Three chip lamps on a card must show as three separate dots at its rear bracket. Measure from the board's top face and from its bracket end. The lamps lie in one line, 10.5, 14.5 and 18.5 mm in from the end, and need 1.2 mm of height. The bracket's three 2 mm holes are directly in front of them, 5.4, 8.2 and 11 mm up, and the bracket fills the space from 1.04 to 1.9 mm outside the board's end. Two 1.5 mm holes, 2.6 and 6.6 mm in on the same line, are there for locating; the board is 1.57 mm thick. A cover goes over the part and leaves it 2 mm of width, 12 mm of height and 21.5 mm of length from the board's end. Light must not stray from one lamp's path to the next. The part must be V0 rated. We need 200,000 a year.

The light has to turn a right angle and come forward at three heights, so I mould three nested channels as one piece in clear V0 polycarbonate, in a polished tool parted on the middle plane.

Each channel is 1.8 mm thick and starts 1.2 mm above the board. The tightest bend decides the radii. With 3.1 mm inside and 4.9 mm outside, a ray along the inner side strikes the outer wall at a sine of 0.633, and polycarbonate needs 0.631 to reflect it fully. The other two bends are wider.

A post and a bar hold the channels together. They are only 0.8 mm thick, so little light crosses. A foot under the front rests on the board, and two 1.3 mm pegs, chamfered at their tips, locate it. The noses are 1.4 mm round, which leaves 0.3 mm all round in the bracket's holes, and end 0.1 mm proud of its face.

The part in OpenSCAD (millimetres):

```openscad
// Light pipe.

$fn = 192;

FACE_X = -1.9;
LAMP_ZS = [5.4, 8.2, 11];
PIPE_W = 1.8;
PIPE_FOOT = 1.2;
NOSE_D = 1.4;
NOSE_X = FACE_X - 0.1;
PIPE_X = -0.6;
LED_XS = [10.5, 14.5, 18.5];
PIPE_RADII = [4, 6.8, 9.6];  // wide enough for total reflection
// thin ties let little light from channel to channel
TIE_W = 1.1;
TIE_T = 0.8;
TIE_Z = 1.6;
POST_L = 8;
// locating pegs
PIPE_PEGS = [2.6, 6.6];
PIPE_PEG_HOLE = 1.5;
PIPE_PEG_L = 2;
PEG_PLAY = 0.2;
CHAMFER = 0.3;
eps = 0.01;

function arc(center, r, from, to, steps = $fn / 4) = [
    for (i = [0 : steps])
        let (a = from + (to - from) * i / steps)
        center + r * [cos(a), sin(a)]
];

// The section of a strip from its nose to its LED, bent to an inside radius.
module bent(x, z, thickness, radius) {
    half = thickness / 2;
    outer = radius + thickness;
    center = [x + half - outer, z + half - outer];
    polygon(concat(
        [[PIPE_X, z + half]],
        arc(center, outer, 90, 0),
        [[x + half, PIPE_FOOT], [x - half, PIPE_FOOT]],
        arc(center, radius, 0, 90),
        [[PIPE_X, z - half]]
    ));
}

// Extrudes a section in x and z to both sides of the middle plane.
module upright(width) {
    rotate([90, 0, 0])
        linear_extrude(height = width, center = true)
            children();
}

// A round pin with a chamfered tip at the origin, sunk by eps at its root.
module pin(d, length) {
    rotate_extrude()
        polygon([
            [0, 0],
            [d / 2 - CHAMFER, 0],
            [d / 2, CHAMFER],
            [d / 2, length + eps],
            [0, length + eps]
        ]);
}

union() {
    // a channel from each LED to its nose, and the foot
    upright(PIPE_W) {
        translate([PIPE_X, 0])
            square([POST_L - PIPE_X, TIE_Z + TIE_W]);
        for (i = [0 : len(LED_XS) - 1])
            bent(LED_XS[i], LAMP_ZS[i], PIPE_W, PIPE_RADII[i] - PIPE_W / 2);
    }

    // a post and a bar tie them
    upright(TIE_T)
        translate([PIPE_X, TIE_Z]) {
            square([TIE_W, LAMP_ZS[len(LAMP_ZS) - 1] - TIE_Z]);
            square([LED_XS[len(LED_XS) - 1] - PIPE_X, TIE_W]);
        }

    // noses
    for (z = LAMP_ZS)
        translate([NOSE_X, 0, z])
            rotate([0, 90, 0])
                pin(NOSE_D, PIPE_X - NOSE_X);

    // pegs
    for (x = PIPE_PEGS)
        translate([x, 0, -PIPE_PEG_L])
            pin(PIPE_PEG_HOLE - PEG_PLAY, PIPE_PEG_L);
}
```
